The skirt closes the underside of an indoor robot, 150 a year. Origin: floor under the centre; x points back, sizes in mm.

- Above: a bell whose edge is 75 up, 479 long and 486 wide with round corners, flaring there by about 4° upward.
- Eight M4 spacers end 28 up: (-200, ±40), (205, ±50), (-112, ±195), (108, ±186).
- Castors swivel within a radius of 38 at (-163, ±173) and (143, ±140). Separate caps cover the front corners up to about 77.
- Driven wheels: 170 across, 46 wide, at (0, ±170); they move 7 down and 12 up.
- Two sensors, 8 across, look down at (196, ±130).
- A bonded safety edge on the bow has a 2 mm lead at y 48, 64 up.
- At least 20 clear of the floor, for ramps and sills.
- Knocks from furniture, daily mopping.

A shallow pan nearly half a metre across suits vacuum forming in ABS. The wall is 4 mm for knocks, and the paint stands up to mopping. The flare of the bell above continues into the pan and gives the draft.

The floor of the pan lies 24 mm up and is screwed from below against the spacers. Its top edge ends half a millimetre below the bell, and the outside stands 0.4 mm proud of the bell's line. The bottom edge has a radius of 7 mm, which the sheet can follow.

The openings in its floor are routed from below in one set-up. The castors' holes are 80 mm, 2 mm more than their swivel on each side. In front these holes break through the corner, which the caps hide. The wheel wells measure 184 x 56 mm and leave 5 mm beside each tyre. The sensors' holes are 16 mm. The hole for the safety edge's lead is drilled. A shallow flute runs down the back.

The model, in CadQuery:

```python
"""Skirt."""

import math
import cadquery as cq

SIDES = (-1, 1)  # left, right
CLEAR = {2.5: 2.9, 3: 3.4, 4: 4.5, 5: 5.5, 6: 6.6, 8: 9}  # ISO 273 clearance holes
BODY = [(20, -233, 233, 238, 2.9), (80, -239, 240, 243, 2.9), (190, -240, 241, 245, 2.95), (320, -236, 232, 239, 2.9), (450, -224, 215, 224, 2.85),
        (590, -203, 187, 196, 2.75), (700, -183, 157, 172, 2.75), (790, -161, 132, 152, 2.75), (870, -132, 106, 124, 2.65)]
FRONT_FULLNESS, BODY_DRAFT = 2.2, 1.5
SEAM_X = -65
SKIRT_Z, SKIRT_TOP, SKIRT_WALL, SKIRT_R, SKIRT_PROUD = 24, 74.5, 4, 7, 0.4
SEAM_CUTTER, SKIRT_SEAM = 10, 0.3  # the line down the skirt's back is a shallow flute
BUMPER_LEAD = (48, 64)
BUMPER_LEAD_D = 5
CHASSIS_Z = 53
CASTORS = [(x, side * y) for side in SIDES for x, y in ((-163, 173), (143, 140))]
CASTOR_D = 40
CASTOR_HOLE = 80
WHEEL_Y = 170
WHEEL_WELL = (184, 56)
SKIRT_POSTS = [(-200, -40), (-200, 40), (205, -50), (205, 50), (-112, -195), (-112, 195), (108, -186), (108, 186)]
DROP_SENSORS, DROP_HOLE = [(196, side * 130) for side in SIDES], 16  # they lead the rear castors by 68 mm when the robot backs


def row_at(rows, station):
    """The sizes at a station, on smooth curves through the rows."""
    k = min(max(sum(row[0] <= station for row in rows) - 1, 0), len(rows) - 2)
    step = rows[k + 1][0] - rows[k][0]
    t = (station - rows[k][0]) / step

    def slope(j, i):
        a, b, c = rows[max(j - 1, 0)], rows[j], rows[min(j + 1, len(rows) - 1)]
        if j in (0, len(rows) - 1):
            return (c[i] - a[i]) / (c[0] - a[0])
        before, after = b[0] - a[0], c[0] - b[0]
        return ((b[i] - a[i]) * after / before + (c[i] - b[i]) * before / after) / (before + after)

    return [(1 + 2 * t) * (1 - t) ** 2 * rows[k][i] + t * (1 - t) ** 2 * step * slope(k, i) + t * t * (3 - 2 * t) * rows[k + 1][i] + t * t * (t - 1) * step * slope(k + 1, i)
            for i in range(1, len(rows[0]))]


def polar(radius, degrees, centre=(0, 0)):
    return centre[0] + radius * math.cos(math.radians(degrees)), centre[1] + radius * math.sin(math.radians(degrees))


def oval_point(a, b, fullness, degrees):
    """A point of an oval with half axes a and b: fullness 2 is an ellipse, 4 nearly a rectangle."""
    c, s = polar(1, degrees)
    reach = (abs(c) ** fullness + abs(s) ** fullness) ** (-1 / fullness)
    return a * c * reach, b * s * reach


def body_level(point, end=None):
    """Below zero inside the body's skin, above zero outside. end: -1 for the front half, 1 for the rear."""
    front, back, half, fullness = row_at(BODY, point.z)
    end = end or (1 if point.x > SEAM_X else -1)
    depth, n, run = (back - SEAM_X, fullness, point.x - SEAM_X) if end > 0 else (SEAM_X - front, FRONT_FULLNESS, SEAM_X - point.x)
    return ((max(run, 0) / depth) ** n + abs(point.y / (half - run * math.tan(math.radians(BODY_DRAFT)))) ** n) ** (1 / n) - 1


def body_normal(point, end=None):
    steps = (cq.Vector(0.1, 0, 0), cq.Vector(0, 0.1, 0), cq.Vector(0, 0, 0.1))
    return cq.Vector(*(body_level(point + step, end) - body_level(point - step, end) for step in steps)).normalized()


def crossing(level, start, way, reach=400):
    """Where a line from inside a skin leaves it."""
    low, high = 0, reach
    for _ in range(26):
        middle = (low + high) / 2
        low, high = (middle, high) if level(cq.Vector(start) + cq.Vector(way) * middle) < 0 else (low, middle)
    return cq.Vector(start) + cq.Vector(way) * low


def on_body(start, way):
    """The plane that touches the body's skin there: z points out, x lies level."""
    point = crossing(body_level, start, way)
    normal = body_normal(point)
    return cq.Plane(origin=point, xDir=cq.Vector(0, 0, 1).cross(normal), normal=normal)


def on_back(z, y=0):
    return on_body((0, y, z), (1, 0, 0))


def on_front(z, y=0):
    return on_body((SEAM_X, y, z), (-1, 0, 0))


def skin_points(z, end):
    """Points and normals round one half of the body at height z, from the left to the right, starting past the seam."""
    front, back, half, fullness = row_at(BODY, z)
    depth, n = (back - SEAM_X, fullness) if end > 0 else (SEAM_X - front, FRONT_FULLNESS)
    lean = math.tan(math.radians(BODY_DRAFT))
    arc = [(-0.12 * depth, -1), *(oval_point(depth, 1, n, degrees) for degrees in (-90, -83, -72, -60, -48, -36, -24, -12))]
    arc = [*arc, (depth, 0), *((run, -share) for run, share in arc[::-1])]
    points = [cq.Vector(SEAM_X + end * run, share * (half - lean * run), z) for run, share in arc]
    return [(point, body_normal(point, end)) for point in points]


def body_points(z, end, inset=0):
    return [point - cq.Vector(n.x, n.y, 0) * (inset / (1 - n.z ** 2)) for point, n in skin_points(z, end)]


def body_ring(z, inset=0):
    """Points all round the body at height z, from the middle of the back."""
    rear, front = body_points(z, 1, inset)[3:-3], body_points(z, -1, inset)[3:-3]
    left, right = (body_points(z, 1, inset)[k] for k in (1, -2))
    ring = [*rear, right, *front[::-1], left]
    return ring[len(rear) // 2:] + ring[:len(rear) // 2]


def skirt_form(inset=0):
    """A pan with a round bottom edge."""
    waist = body_ring(CHASSIS_Z)
    run = [0]
    for a, b in zip(waist, waist[1:] + waist[:1]):
        run.append(run[-1] + (b - a).Length)
    parameters = [s / run[-1] for s in run]
    heights = (SKIRT_Z + inset, CHASSIS_Z, SKIRT_TOP + 8 + inset)
    rings = [cq.Edge.makeSpline(body_ring(z, inset - SKIRT_PROUD), periodic=True, parameters=parameters) for z in heights]
    pan = cq.Solid.makeLoft([cq.Wire.assembleEdges([ring]) for ring in rings])
    return cq.Workplane(obj=pan).edges("<Z").fillet(SKIRT_R - inset)


BUMPER_SKIN = on_front(*BUMPER_LEAD[::-1])


def skirt_seam():
    """The flute's axis, as (x, z)."""
    return [(round(on_back(z).origin.x + SKIRT_PROUD - SKIRT_SEAM + SEAM_CUTTER / 2, 2), z) for z in (SKIRT_Z, CHASSIS_Z, SKIRT_TOP + 1)]


above = cq.Workplane("XY", origin=(0, 0, SKIRT_TOP)).rect(600, 600).extrude(20)
round_holes = (
    cq.Workplane("XY")
    .pushPoints(CASTORS).circle(CASTOR_HOLE / 2)
    .pushPoints(DROP_SENSORS).circle(DROP_HOLE / 2)
    .pushPoints(SKIRT_POSTS).circle(CLEAR[4] / 2)
    .extrude(CASTOR_D + 5)
)
wheel_wells = (
    cq.Workplane("XY")
    .pushPoints([(0, side * WHEEL_Y) for side in SIDES])
    .rect(*WHEEL_WELL)
    .extrude(CASTOR_D + 5)
    .edges("|Z").fillet(8)
)
bumper_lead = cq.Workplane(BUMPER_SKIN).workplane(offset=2).circle(BUMPER_LEAD_D / 2).extrude(-2 * SKIRT_WALL)
flute = cq.Solid.makeLoft(
    [cq.Wire.makeCircle(SEAM_CUTTER / 2, cq.Vector(x, 0, z), cq.Vector(0, 0, 1)) for x, z in skirt_seam()],
    True,
)

skirt = (
    skirt_form()
    .cut(skirt_form(SKIRT_WALL))
    .cut(above)
    .cut(round_holes)
    .cut(wheel_wells)
    .cut(bumper_lead)
    .cut(cq.Workplane(obj=flute))
)

result = skirt
```
